On a data glove, the thumb's flat cable (6 x 1.2 mm) comes down outside the housing's front thumb-side corner and must be led round it; this part holds the cable there. Take the screw pilot in the housing's underside as origin, with x toward the fingertips and y toward the thumb. The underside falls 7 degrees toward the thumb. It has a pilot, 5.1 mm deep, for a 2 mm screw with a 3.8 mm head, and a pin 2.5 mm across and 1.6 long at (4, 10.5). A housing screw at (-0.4, 7.4) must stay reachable through a 4.3 mm well. Pilot, pin and well stand upright, not square to the slope. The housing's walls stand at x = 6.5 and y = 14. The cable passes at (4, 16.3), its flat side turned 22 degrees from x, and already carries a larger fitting at each end. A snag pulls it with 30 N. We need 600 a year.

The cable's ends are already fitted, so it can't be threaded through a closed hole. I give the guide an 8 x 2.2 mm slot with a 1.5 mm slit to its outer edge. The 1.2 mm thick cable slips in on edge, then lies flat and can't fall out.

The body is a 4 mm blade that lies on the sloping underside. One screw would let it swing, so a 3 mm hole takes the housing's pin. A snag at the slot's far end acts 19.4 mm from the screw, and the pin stands 11.2 mm from it: 30 × 19.4 / 11.2 = 52 N. On 2.5 × 1.6 mm that is 13 MPa, which PA12 carries. A pull that drags the blade away from the housing bends it at the screw. There 30 N acts at the slot's far end, 17.8 mm further toward the thumb. A 2.2 mm blade has a section modulus of only 5.1 mm³ beside the counterbore: 30 × 17.8 / 5.1 = 105 MPa, and printed PA12 breaks at about 48. At 4 mm the modulus is 17.9 mm³, and the stress 30 × 17.8 / 17.9 = 30 MPa, which still needs a test. The head's seat is 3.6 mm below the housing, so I choose a 2 x 8 mm screw: it reaches 4.4 mm into the 5.1 mm pilot.

The counterbore is cut square to the screw, not to the blade, so the head sits flat despite the 7 degrees. A 4.9 mm hole lets the driver reach the housing screw. At 600 a year I print it in nylon powder and save a tool.

The part in CadQuery (millimetres):

```python
"""Cable guide. Lies under the housing, and leads the thumb's cable round the front corner.

The screw pilot in the underside, the brief's origin, is at (24, 28, 15.3) here; z points up into the housing.
"""

import math
import cadquery as cq

FRONT = 30.5
FAR = 42
TOP = 38
PRINT_PLAY = 0.25
SLOPE = 33
UNDER = 17
SADDLE = (-13.5, 14)
SADDLE_FALL = 7  # angle of the underside toward the thumb
GUIDE_AT, GUIDE_TURN, GUIDE_SLOT, GUIDE_THICK, GUIDE_REACH = (28, 44.3), 22, (8, 2.2), 4, 7.5
GUIDE_ENTRY = 1.5  # the cable is slipped in on edge through a slit in the slot's outer side
CLEAR = 2.3
HEAD_ROOM = 4.3
CORNER_SCREWS = ((23.6, 35.4), (-25.2, 35.4))
GUIDE_SCREW, GUIDE_PIN, GUIDE_PIN_D = (24, 28), (28, 38.5), 2.5


def tan(angle):
    return math.tan(math.radians(angle))


def under_z(y):
    return UNDER - max(SADDLE[0] - y, 0) * tan(SLOPE) - max(y - SADDLE[1], 0) * tan(SADDLE_FALL)


GUIDE_SEAT = round(under_z(GUIDE_SCREW[1]) - GUIDE_THICK + 0.4, 1)  # for a 2 x 8 screw

(x, y), nose = GUIDE_SCREW, FRONT + 3.3
blade = [(x - 4, y - 4, 2), (x + 4.5, y - 4, 2), (nose, FAR + 0.5, 3), (nose, FAR + GUIDE_REACH, 2.5), (x - 4, FAR + 4, 2.5)]
guide = cq.Workplane("XY").polyline([(u, v) for u, v, _ in blade]).close().extrude(-GUIDE_THICK)
for u, v, radius in blade:
    corner = cq.selectors.NearestToPointSelector((u, v, -GUIDE_THICK / 2))
    guide = guide.edges("|Z").edges(corner).fillet(radius)
guide = guide.rotate((0, SADDLE[1], 0), (1, SADDLE[1], 0), -SADDLE_FALL).translate((0, 0, UNDER))

slot_plane = cq.Workplane("XY", origin=(*GUIDE_AT, 0)).transformed(rotate=(0, 0, GUIDE_TURN))
slot = slot_plane.rect(*GUIDE_SLOT).extrude(TOP).edges("|Z").fillet(1)
entry = slot_plane.center(0, GUIDE_REACH / 2).rect(GUIDE_ENTRY, GUIDE_REACH).extrude(TOP)

# lets the driver reach a housing screw
driver = cq.Workplane("XY").moveTo(*CORNER_SCREWS[0]).circle(HEAD_ROOM / 2 + 0.3).extrude(TOP)
pin = cq.Workplane("XY").moveTo(*GUIDE_PIN).circle(GUIDE_PIN_D / 2 + PRINT_PLAY).extrude(TOP)

screw = cq.Workplane("XY").moveTo(x, y).circle(CLEAR / 2).extrude(TOP)
head = cq.Workplane("XY").moveTo(x, y).circle(HEAD_ROOM / 2).extrude(GUIDE_SEAT)

result = guide.cut(slot).cut(entry).cut(driver).cut(pin).cut(screw).cut(head)
```
